A gear motor in a toy's snout turns a clear ball at 130 rpm through this part, which runs inside a fixed ABS stem. From the motor's face, the 3 mm shaft is 10 mm long, with a flat 1 mm from its axis that starts at 1 mm; the stem's bore is about 6.9 mm from 1.4 to 12.1 mm, then steps to 6.0 mm and tapers to 5.4 mm at 48.2 mm. The ball sits over the far end in a round seat 5.35 mm wide whose floor is at 54.4 mm, pressed on with 7 N by a spring under a 2.3 mm tapping screw with a 3 mm shoulder and 6 mm of thread. A held ball must slip there at about 6 N mm, and nobody may pull the part out of the stem; 200,000 a year, no lubrication.

Acetal runs dry against ABS and takes a tapping screw, so one injection moulding serves as shaft, bearing and slipping face.

The lower end is a 6.6 mm coupling, 9.7 mm long. It can't pass the stem's 6.0 mm step, so a pull on the ball leaves it in place. Its D-shaped socket has about 0.08 mm of clearance on the flat, and a ramp that leads onto it. A flat on the outside takes the gate's scar clear of the bore.

The middle is only 3.6 mm thick, which cools faster than a full section. At 6 N mm its shear stress is 16 × 6/(π × 3.6³) = 0.7 MPa. Near the top it grows to 5.2 mm and bears in the stem's 5.4 mm mouth.

The flat end is the friction face for the ball. An 8 mm deep pilot of 1.8 mm takes the screw, whose shoulder stops on the same face and so fixes the spring's length.

CAD program (build123d, mm):

```python
"""Spindle. z runs along its axis toward the ball, from the ball's centre; the motor's face is at z = -51.4."""

import math
from build123d import *

THIN = 1.4  # from the motor's face to the stem's end
PILOT = 1.8
LONG = 8
NOSE_FLOOR = -50
SPINDLE_D, SPINDLE_WAIST, SPINDLE_TOP = 5.2, 3.6, 3
COUPLING_D, COUPLING_TOP, GATE_FLAT = 6.6, -39.5, 2.85
BALL_MOTOR_FACE = NOSE_FLOOR - THIN
N20_SHAFT = (3, 10)
N20_FLAT = 1


def slope(degrees):
    return math.tan(math.radians(degrees))


def oblong(u0, u1, v0, v1):
    return [(u0, v0), (u1, v0), (u1, v1), (u0, v1)]


def cone(start, end, d, draft=0):
    """A round boss or hole, d across at its start, that widens by the draft toward its end."""
    way = Vector(end) - Vector(start)
    at = Plane(start, z_dir=way)
    return Solid.make_cone(d / 2, d / 2 + way.length * slope(draft), way.length, at) if draft else Solid.make_cylinder(d / 2, way.length, at)


def prism(points, plane, start, end, draft=0):
    """A polygon on a plane, extruded from start to end; it widens by the draft."""
    foot = Wire.make_polygon([plane.from_local_coords((*p, start)) for p in points])
    top = foot.offset_2d(abs(end - start) * slope(draft), Kind.INTERSECTION) if draft else foot
    return Solid.make_loft([foot, top.translate(plane.z_dir * (end - start))], ruled=True)


def slab(points, y0, y1, draft=0):
    """A prism along y, with its outline in (x, z)."""
    return prism(points, Plane.XZ, -y0, -y1, draft)


def turned(*profile):
    """A body of revolution about z through (radius, z)."""
    with BuildPart() as body:
        with BuildSketch(Plane.XZ):
            Polygon(*profile, align=None)
        revolve(axis=Axis.Z)
    return body.part


def spindle_bores():
    """The socket for the ball motor's D shaft, and the pilot for the ball's screw."""
    foot, top, flat = NOSE_FLOOR + 0.8, BALL_MOTOR_FACE + N20_SHAFT[1] + 0.6, N20_FLAT + 0.08
    socket = cone((0, 0, foot), (0, 0, top), N20_SHAFT[0] + 0.15).cut(slab([(flat, foot + 2), (flat + 0.6, foot + 0.7), (flat + 0.6, top), (flat, top)], -2, 2))  # a ramp leads onto the flat
    return socket.fuse(cone((0, 0, foot + 0.6), (0, 0, foot), N20_SHAFT[0] + 0.15, 30)), cone((0, 0, SPINDLE_TOP), (0, 0, SPINDLE_TOP - LONG), PILOT)


foot, r, waist = NOSE_FLOOR + 0.8, SPINDLE_D / 2, SPINDLE_WAIST / 2
with BuildPart() as spindle:
    add(turned((0, foot), (COUPLING_D / 2, foot), (COUPLING_D / 2, COUPLING_TOP), (waist, COUPLING_TOP), (waist, -7.5), (r, -6), (r, SPINDLE_TOP - 0.3), (r - 0.3, SPINDLE_TOP), (0, SPINDLE_TOP)))
    add(slab(oblong(GATE_FLAT, COUPLING_D, foot, COUPLING_TOP), -COUPLING_D, COUPLING_D), mode=Mode.SUBTRACT)  # the gate's scar lies on this flat
    add(spindle_bores(), mode=Mode.SUBTRACT)

result = spindle.part
```
